Learners need a practice part that stands for a small valve body. A feeder stacks it, pushes it out and hands it to a suction cup.

- It drops through a shaft of 30.6 x 36.6 mm whose corners have a radius of at most 3.5 mm. It must neither jam nor turn.
- The lowest part is pushed out, along its longer side, under an edge 26 mm above the floor it lies on. The next part must stay behind.
- The cup is 20 mm across and lands on the middle of the top. It lifts 0.2 kg at most.
- A sensor, 8 mm across, looks at the 36 mm side 17.5 mm above the floor, 9 mm from the middle. It must see solid material, whichever way up the part lies.
- Like a valve body, it has one straight passage of 8 mm.
- It slides past several joints in each cycle, and is handled daily.
- 150 a year.

The shaft and the edge leave a block of 30 x 36 x 25 mm. It has 0.3 mm of play on each side in the shaft, and passes under the edge with 1 mm to spare, so only one block leaves at a time.

It is milled from 6061-T6, tumbled and anodised against scratches. It weighs about 68 g, a third of what the cup may lift.

The upright corners have a radius of 4 mm, more than the shaft's 3.5, so the block bears on its flats and not in the corners. Chamfers of 0.8 mm round top and bottom lead it past the joints.

The 8 mm passage runs across the 30 mm width at mid-length, 8 mm above the underside. Top and bottom stay plain, so the cup seals on either. The bore ends 4 mm from the middle and the sensor's view starts at 5, so it sees solid metal either way up.

CAD program (CadQuery, mm):

```python
"""Workpiece. A valve body: the cup takes it by its plain top, and its chamfers lead it past the magazine's joints."""

import cadquery as cq

PART_W = 30
PART_L = 36
PART_H = 25
PART_R = 4
PART_CHAMFER = 0.8
PART_BORE = 8


result = (
    cq.Workplane("XY")
    .box(PART_W, PART_L, PART_H, centered=(True, True, False))
    .edges("|Z")
    .fillet(PART_R)
    .faces("<Z or >Z")
    .edges()
    .chamfer(PART_CHAMFER)
    .faces(">X")
    .workplane(origin=(0, 0, 8))
    .hole(PART_BORE)
)
```
